The front and rear of a rotary mower's deck are open below a curved steel rim and need a guard that stops thrown stones yet lets grass and stumps pass under. The rim's inner face has a radius of 727 mm, and its lower edge is 14 mm below a line of five M6 screws set 13.4 degrees apart. A steel strip, 24 mm high and centred on that line, clamps the guard from inside. The blades cut 84 mm below the screw line, and the guard must hang at least 3 mm lower than that. Fixed plates close the corners from 436 mm either side of the midline. It meets sun, oil, stones and wet grass; 600 a year.

The guard has to give way and come back, so it is rubber: 5 mm chloroprene sheet, which stands oil and weather. It is cut flat and takes its curve from the rim when it is screwed on, so it needs no mould.

It is 102 mm high, from the top of the clamping strip to 90 mm below the screws. Its hem hangs 6 mm under the blades' plane, twice what is asked. It spans 75 degrees, which carries its ends just past the edges of the corner plates and leaves no gap there.

Six slits, 3 mm wide, divide it into seven flaps about 135 mm wide, so a stump lifts one or two of them while the others stay down. They start at the rim's lower edge. Above them an unbroken band, 26 mm high, lies behind the rim and holds the flaps together. The five holes are 6.6 mm.

The model, in CadQuery:

```python
"""Skirt."""

import cadquery as cq

CLEAR = {3: 3.4, 4: 4.5, 5: 5.5, 6: 6.6, 8: 9, 10: 11, 12: 13.5, 16: 17.5, 20: 21}
DECK_T = 3
DECK_R = 730
RIM_H = 28
SKIRT_T = 5
SKIRT_H = 102
SKIRT_FLAPS = 7
SLIT = 3
STRIP_H = 24
SKIRT_SCREWS = [13.4 * k for k in range(-2, 3)]
SKIRT_ANGLE = 37.5

SLITS = [SKIRT_ANGLE * (2 * k / SKIRT_FLAPS - 1) for k in range(1, SKIRT_FLAPS)]
outside = DECK_R - DECK_T
t = SKIRT_T
top = STRIP_H / 2
low = STRIP_H / 2 - SKIRT_H
angle = SKIRT_ANGLE
hole = CLEAR[6]

strip = (
    cq.Workplane("XZ")
    .polyline([(outside - t, low), (outside, low), (outside, top), (outside - t, top)])
    .close()
    .revolve(2 * angle, (0, 0, 0), (0, 1, 0))
    .rotate((0, 0, 0), (0, 0, 1), -angle)
)

screw = cq.Workplane("YZ", origin=(outside - 2 * t, 0, 0)).circle(hole / 2).extrude(4 * t)
for a in SKIRT_SCREWS:
    strip = strip.cut(screw.rotate((0, 0, 0), (0, 0, 1), a))

slit = (
    cq.Workplane("XY")
    .box(4 * t, SLIT, SKIRT_H, centered=(True, True, False))
    .translate((outside, 0, -RIM_H / 2 - SKIRT_H))
)
for a in SLITS:
    strip = strip.cut(slit.rotate((0, 0, 0), (0, 0, 1), a))

result = strip
```
